This is the fixed outer body of a cycloidal robot reducer. Heights run from the face that meets the robot.
- Robot: a 222 H7 socket 10 mm deep, sixteen M8 threads on a 208 mm circle, and an 8 mm pin midway between two of them. The bolts come from the far end. A 192 x 1.5 O-ring seals this face inside the bolts.
- Two main bearings, outer rings 192 mm across and 14 wide, at 0 to 14 and 36 to 50 mm. They push toward each other.
- Between them stand 52 loose pins, 6 mm thick, on a 180 mm circle. Lobed discs sweeping 179.2 mm across press on them from inside.
- A lip seal of 195 mm outside diameter at 53.7 to 63.7 mm.
- Loads: 2,450 N m of torque, 1,764 N m of tilting and 11,760 N of thrust.
- Room: 250 mm across. 2,000 a year.

Pins, bearings and bolts all have to share one ring, so it is a forged ring of 42CrMo4, turned, with the pin seats and bearing seats ground true to each other.

The bore between the bearings is 181 mm, half a millimetre outside the pins' centres on each side. Each seat is thus a little under half round. A form wheel can enter it, and the discs reach the pins. The same inward ring, 22 mm wide, gives both bearings their shoulders.

The body is 222.5 mm across and 64 long, with a 222 mm pilot 11 mm long for the socket. The sixteen 9 mm bolt holes run straight through. Behind the chamfers they leave 1.4 mm to the O-ring's step, 2 mm to the seal bore and 2.25 mm to the outside, so there is no room for counterbores.

The O-ring lies in a step 196.2 mm across and 1.15 deep, which squeezes its 1.5 mm cord by 0.35 mm.

The part in CadQuery (millimetres):

```python
"""Pin housing. It stands on its seal end, z = 0; the face that meets the robot is on top, at z = 64, so a height in the brief is 64 - z."""

from math import cos, hypot, radians, sin, tan
import cadquery as cq

EDGE = 0.5  # lead-in and broken edge
RIM_EDGE = 1
DRILL_POINT = 140
PINS = 52
PIN_CIRCLE_R = 90
PIN_D = 6
MAIN_OD = 192
MAIN_OUTER_W = 14
SEAL_OD = 195
SEAL_W = 10
SEAL_SUNK = 0.3
MAIN_SEAT_D = MAIN_OD - 0.03
HOUSING_D, HOUSING_H = 222.5, 64
PILOT_D, PILOT_L = 222, 11
RELIEF_D, RELIEF_W = 221.5, 3
PIN_RING_W = 22
PIN_RING_D = 2 * PIN_CIRCLE_R + 1  # the seats are a little under half round, so that a form wheel enters them
PIN_RING_TOP = HOUSING_H - MAIN_OUTER_W
PIN_RING_FOOT = PIN_RING_TOP - PIN_RING_W
BOLTS, BOLT_CIRCLE_R, BOLT_HOLE_D = 16, 104, 9  # for M8 bolts
CLOCK_HOLE_D, CLOCK_HOLE_L, CLOCK_ANGLE = 8, 10, 180 / BOLTS
GLAND_D, GLAND_H = 196.2, 1.15  # inside the bolts, for an O-ring 192 x 1.5 under the robot's flange, which closes the grease chamber

SEAL_SEAT_L = SEAL_W + SEAL_SUNK
HOUSING_OUTSIDE = [
    (HOUSING_D, 0, RIM_EDGE), (HOUSING_D, HOUSING_H - PILOT_L - RELIEF_W),
    (RELIEF_D, HOUSING_H - PILOT_L - RELIEF_W + EDGE), (RELIEF_D, HOUSING_H - PILOT_L - EDGE),
    (PILOT_D, HOUSING_H - PILOT_L), (PILOT_D, HOUSING_H, RIM_EDGE)]
HOUSING_INSIDE = [
    (SEAL_OD, 0, RIM_EDGE), (SEAL_OD, SEAL_SEAT_L), (MAIN_SEAT_D, SEAL_SEAT_L, EDGE), (MAIN_SEAT_D, PIN_RING_FOOT),
    (PIN_RING_D, PIN_RING_FOOT), (PIN_RING_D, PIN_RING_TOP), (MAIN_SEAT_D, PIN_RING_TOP),
    (MAIN_SEAT_D, HOUSING_H - GLAND_H, 0.3), (GLAND_D, HOUSING_H - GLAND_H), (GLAND_D, HOUSING_H)]


def polar(r, angle):
    return r * cos(radians(angle)), r * sin(radians(angle))


def chamfered(corners):
    """The points of a closed outline with its chamfers laid in."""
    points = []
    for k, (d, z, *edge) in enumerate(corners):
        if not edge:
            points.append((d, z))
            continue
        for to_d, to_z, *_ in (corners[k - 1], corners[(k + 1) % len(corners)]):
            share = edge[0] / hypot((to_d - d) / 2, to_z - z)
            points.append((d + (to_d - d) * share, z + (to_z - z) * share))
    return points


def turned(points):
    """The solid of a closed outline of (radius, z) points, turned about the Z axis."""
    return cq.Workplane("XZ").polyline(points).close().revolve(360, (0, 0, 0), (0, 1, 0))


def drilled(d, depth, mouth=EDGE):
    """The solid of a blind hole from z = 0 down: chamfer, full diameter and the drill's point."""
    point = depth + d / 2 / tan(radians(DRILL_POINT / 2))
    return turned([(0, 0), (d / 2 + mouth, 0), (d / 2, -mouth), (d / 2, -depth), (0, -point)])


housing = turned([(d / 2, z) for d, z in chamfered(HOUSING_OUTSIDE + HOUSING_INSIDE[::-1])])

pin_seats = (
    cq.Workplane("XY", origin=(0, 0, PIN_RING_FOOT))
    .polarArray(PIN_CIRCLE_R, 0, 360, PINS)
    .circle(PIN_D / 2)
    .extrude(PIN_RING_W)
)
housing = housing.cut(pin_seats)

housing = (
    housing.faces(">Z").workplane(origin=(0, 0, HOUSING_H))
    .polarArray(BOLT_CIRCLE_R, 0, 360, BOLTS)
    .hole(BOLT_HOLE_D)
)
housing = housing.faces("<Z or >Z").edges(cq.selectors.RadiusNthSelector(0)).chamfer(0.3)

clock_hole = drilled(CLOCK_HOLE_D, CLOCK_HOLE_L, 0.3)
housing = housing.cut(clock_hole.translate((*polar(BOLT_CIRCLE_R, CLOCK_ANGLE), HOUSING_H)))

result = housing
```
